- A mobile robot carries its payload on four upright steel posts, each screwed to the floor at its foot. This part steadies one post near its top and stops it from turning when the payload's bolt is tightened.
- Datum: the post's axis. The post is a hexagon, 19 mm across flats, with one flat facing the side wall.
- The part can rest on the top edge of aluminium walls 4 mm thick, 125 mm above the floor. The side wall's outer face is 17 mm from the axis. 36 mm along from the axis the wall turns inward by 45°.
- Bolt torque: 40 Nm.
- Braking: 150 N sideways on the post's head, 178.5 mm above the floor.
- Two of the four corners are mirror images of the others. 2,400 a year.

A round hole would steady the post but let it spin with its bolt, so the hole is a hexagon, 19.5 mm across flats. The post turns by under 3° before its six corners bear. They press about 5 mm off the middle of each flat, so 40 Nm puts some 1.3 kN on each; the corners bed slightly into the aluminium and then hold.

The plate is 5 mm 5052, laser cut, so that it welds to the aluminium walls. Its outline follows their outer faces along the side and round the 45° turn, which gives the weld two directions to hold in. At least 5.7 mm of metal is left round the hole.

Braking presses on the plate with 150 × 178.5 / 127.5 = 210 N, which is little for this section.

It is flat, without folds or countersinks, so turned over it fits the mirrored corners.

The model, in CadQuery:

```python
"""Corner plate."""

import math

import cadquery as cq

BEND_R = {1: 1, 2: 2, 3: 4, 4: 5, 5: 6}  # inside radius for each sheet thickness
WALL_T = 4
PLATE_T = 5
CORE_W = 220
CORE_L = 375
CORE_CUT = 54
POST_X = 203
POST_Y = 285
POST_AF = 19
POST_PLAY = 0.5
POST_TURN = 30  # degrees: a flat of each load post faces the wall

x, y, lap = CORE_W - POST_X, CORE_L - CORE_CUT - POST_Y, 26
post_r = (POST_AF + POST_PLAY) / 2 / math.cos(math.pi / 6)  # to a corner
post_angles = [math.radians(POST_TURN + 60 * i) for i in range(6)]
post = (
    cq.Workplane("XY")
    .polyline([(post_r * math.cos(a), post_r * math.sin(a)) for a in post_angles])
    .close()
    .extrude(PLATE_T, both=True)
)
plate = (
    cq.Workplane("XY")
    .polyline([(x, -x), (x, y), (x - lap, y + lap), (-x, y + 2 * (lap - x)), (-x, -x)])
    .close()
    .extrude(PLATE_T / 2, both=True)
    .edges("|Z")
    .fillet(BEND_R[WALL_T])
    .cut(post)
)

result = plate
```
